- One of two ties that hold together a stack of plastic trays in a DC switch.
- The trays carry live contacts of three poles, with up to 1,100 V between them. The tie runs past all of them and must not bridge them.
- Its ends face two seats, 65.5 mm apart when the trays are closed. The lower seat is a round pocket, 6.1 mm across and 1.5 mm deep; the upper one is a flat plate.
- A 2.9 x 13 mm tapping screw comes in on the axis at each end, through 2.5 mm of plastic below and 2 mm above.
- The knob's stops are in the lowest tray, but a detent in the next one holds back about 1.2 N m while the knob winds up. The two ties, 59 mm apart, carry that between the trays and keep the stack closed.
- Dry, inside a sealed case.
- 200,000 a year.

A long steel screw would be the usual tie, but here it would lay a conductor alongside three poles at up to 1,100 V. I make the tie of nylon, PA6, and leave metal only at its two ends.

It is a plain tube, 6 mm outside, which drops into the 6.1 mm pocket. The bore is 2.3 mm, the pilot size for a 2.9 mm tapping screw, so the screws cut their own threads and no inserts or tapping are needed. They bite 10.5 mm deep at the lower end and 10 mm at the upper. About 44 mm of bore stays empty between their tips. Sideways, 20 N on 24 mm² is under 1 MPa.

The length is 64.5 mm, 1 mm less than from seat to seat, so that the upper screw draws the end plate down on the trays and not on the tie. The pocket's depth and the seven trays above it add up to 65.5 mm. With a tie of that length, the plate would stop on the tie wherever the trays came out short or the tie long, and the trays would stay loose. Seven trays each 0.1 mm short and a saw cut 0.2 mm long use up 0.9 mm of the 1 mm, so the plate still closes on the trays. With one section all along, the only operation is a saw cut. Both ends are alike, and it can't be fitted the wrong way round.

The part in OpenSCAD (millimetres):

```openscad
// Switch tie.

$fn = 96;

pilot_2_9 = 2.3;  // pilot hole
drive_box_h = 18.5;
index_box_h = 10;
deck_h = 9;
poles = 3;  // each pole is two decks in series
tie_d = 6;
tie_seat = 1.5;
tie_gap = 1;  // below the end plate, which must close on the trays first
deck_z = [for (k = [0 : 2 * poles]) drive_box_h + index_box_h + k * deck_h];
tie_h = deck_z[2 * poles] - drive_box_h + tie_seat - tie_gap;
eps = 0.01;

module tie() {
    difference() {
        cylinder(d = tie_d, h = tie_h);
        translate([0, 0, -eps])
            cylinder(d = pilot_2_9, h = tie_h + 2 * eps);
    }
}

tie();
```
